- Four push buttons for the left control plate of a portable stereo.
- Datum: centre of the first opening, on the key board's top face; x to the right, y rearward, z up; mm.
- Control plate: from z 9.7 to 12.2. Openings on y = 0: a rounded slot 21.7 x 11.7 at x 0; round holes of 6.2 at x 22 and 32, and of 8.2 at x 68.
- Switches: tops at z 4.3, at (0, 0), (22, -1.55), (32, -1.55), (68, -2.55). They close after 0.25.
- Plate's bosses: 6 diameter, ending at z 1.2, at x 14.5, 40 and 59, y 12.5. The board is screwed up against them.
- Microphone socket: keep clear of x 44.5 to 53.5, y -4.5 to 6.
- Pressed at its middle, each button clicks within 1 mm and 5 N, and returns.
- 100,000 sets a year.

Four loose caps would need guides and return springs. One ABS moulding does it all: caps, arms and frame in one shot.

The frame is a bar 3.5 x 1.6 mm behind the openings, clear of the microphone socket. Three sleeves on it slip over the plate's bosses. Their 1.2 mm floors are clamped between boss and board, so the board's screws hold the buttons too.

Each cap hangs on an arm 2.5 mm wide and 0.9 thick. A stem 1.8 mm thick at its tip ends 0.2 above the switch, so it clicks after 0.2 + 0.25 = 0.45 mm. The shortest arm is about 8 mm long and adds only some 0.2 N to the switch's own force.

Caps have 0.35 mm of air all round and 1.2 mm walls. They stand 2, 4, 4 and 6 mm above the plate, so fingers can tell them apart. The wide first cap has one switch and tips if pressed at an end.

The part in CadQuery (millimetres):

```python
"""Power buttons, in the whole stereo's coordinates: the brief's datum lies at (-190, 57, 198.8), its axes the same way."""

from math import radians, tan

import cadquery as cq

SMALL = 2.9  # tapping screws
CLEAR = {SMALL: 3.3}
STACK = 5.7

level = 204.5
caps = [(-190, 57, 21, 11, 213), (-168, 57, 5.5, 5.5, 215), (-158, 57, 5.5, 5.5, 215), (-122, 57, 7.5, 7.5, 217)]
bar_y = 72
posts = [(-175.5, 69.5), (-150, 69.5), (-131, 69.5)]


def peg(x, y, d, a, b, draft=0):
    """A drafted round peg, of diameter d at a and narrowing toward b."""
    return (
        cq.Workplane("XY", origin=(x, y, a))
        .circle(d / 2)
        .workplane(offset=b - a)
        .circle(d / 2 - abs(b - a) * tan(radians(draft)))
        .loft(ruled=True)
    )


def cap(x, y, w, l, top, inset=0):
    """A button cap, or with an inset the room inside it."""
    slope = tan(radians(0.6))
    a, b = level - inset, top - inset
    start = inset - inset * slope
    if w == l:
        return peg(x, y, w - 2 * start, a, b, 0.6)

    def outline(z, i):
        sketch = cq.Sketch().rect(w - 2 * i, l - 2 * i).vertices().fillet(l / 2 - 0.5 - i)
        return sketch.moved(cq.Location(cq.Vector(x, y, z)))

    return (
        cq.Workplane("XY")
        .placeSketch(outline(a, start), outline(b, start + (b - a) * slope))
        .loft(ruled=True)
    )


# bars
xs = [c[0] for c in caps]
cap_y = caps[0][1]
buttons = (
    cq.Workplane("XY", origin=((min(xs) + max(xs)) / 2, bar_y, level))
    .slot2D(max(xs) - min(xs) + 3.5, 3.5)
    .extrude(1.6)
)
buttons = buttons.union(
    cq.Workplane("XY", origin=(0, 0, level))
    .pushPoints([(x, (bar_y + cap_y) / 2) for x in xs])
    .slot2D(bar_y - cap_y + 2.5, 2.5, 90)
    .extrude(0.9)
)

# posts
for x, y in posts:
    for end in (level + 1.6, level - STACK):
        buttons = buttons.union(peg(x, y, 8.6, level, end, 1))

# hollow button caps
for c in caps:
    buttons = buttons.union(cap(*c).faces(">Z").edges().fillet(0.8))
for c in caps:
    buttons = buttons.cut(cap(*c, inset=1.2))

# stems
for x, y, w, l, top in caps:
    stem_y = y - (w / 2 - 1.2 if w < 8 else 0)  # under the rim of a thin cap
    buttons = buttons.union(peg(x, stem_y, 1.8, level - 1.2, top - 1, -0.5))

# screw holes
for x, y in posts:
    buttons = buttons.cut(peg(x, y, 6.2, level - STACK + 1.2, level + 2, -0.6))
buttons = buttons.cut(
    cq.Workplane("XY", origin=(0, 0, level - STACK))
    .pushPoints(posts)
    .circle(CLEAR[SMALL] / 2)
    .extrude(STACK)
)

result = buttons
```
